- Holds a drone's battery under its frame.
- Four posts, 3.5 mm across and tapped M2, come down from the frame on a 34 mm square. The part meets their lower ends.
- The pack lies against the underside on a self-adhesive rubber pad, 29 x 40 x 2 mm. Packs are soft-skinned lithium cells, up to 75 x 35 x 35 mm; nothing hard may press into them.
- Two hook-and-loop straps, 14 mm wide, pass over the top between the posts, crossing each other, and close round the pack.
- Load: 180 g with a camera, at 2.5 g in a full climb, which is 4.4 N. In a 2 m fall the pack can strike upward.
- The pack is changed after every match.
- 3,000 a year, as light as is sensible.

The pack needs a flat, stiff face, and punctured cells are the main danger. I use a plain plate of aluminium 7075-T6, routed from sheet, with no edge or head standing toward the pack.

At 2 mm thick it can swallow the heads of sunk M2 screws. The four holes on the 34 square are countersunk to 4.6 on the pack's side for that reason. A 1 mm plate could not hold such a head.

The plate is 42 square, which leaves 4 mm from each hole's centre to the edge. The pack overhangs it lengthwise, and the long strap supports those ends. The corners are rounded to 4, so they do not dig into the cells. That does nothing for the straight edges: the straps bend over them, a pack thrown upward can meet them, and left square they would be sharp. So the plate's edges, the window's too, are chamfered by 0.3 on both faces, and then deburred.

A 20 x 26 window in the middle takes out 506 x 2 x 0.0028 = 2.8 g. The pad still rests on a flat border all round it, outside the window's chamfer: 4.2 on the long sides and 6.7 at the ends. How the straps and posts take a 2 m fall has to be tested.

The model, in CadQuery:

```python
"""Battery plate. Its screws are sunk, so that no head presses on the pack.

Drawn upside down: the pack's side is the top face, at z = TRAY_T, and the posts meet the face at z = 0.
"""

import cadquery as cq

M2_CLEAR = 2.2
M2_SINK_D = 4.6
LEG_POSTS = 34
TRAY_SIDE, TRAY_T, TRAY_CORNER = 42, 2, 4
TRAY_WINDOW = (20, 26)
EDGE_BREAK = 0.3  # on both faces, for the straps and the cells; deburr after it


def square(side):
    return [(x * side / 2, y * side / 2) for x, y in ((1, 1), (-1, 1), (-1, -1), (1, -1))]


window = cq.Workplane("XY").rect(*TRAY_WINDOW).extrude(TRAY_T).edges("|Z").fillet(TRAY_CORNER)

plate = (
    cq.Workplane("XY")
    .rect(TRAY_SIDE, TRAY_SIDE)
    .extrude(TRAY_T)
    .edges("|Z")
    .fillet(TRAY_CORNER)
    .cut(window)
    .faces("|Z")
    .edges()
    .chamfer(EDGE_BREAK)
    .faces(">Z")
    .workplane(origin=(0, 0, TRAY_T))
    .pushPoints(square(LEG_POSTS))
    .cskHole(M2_CLEAR, M2_SINK_D, 90)
)

result = plate
```
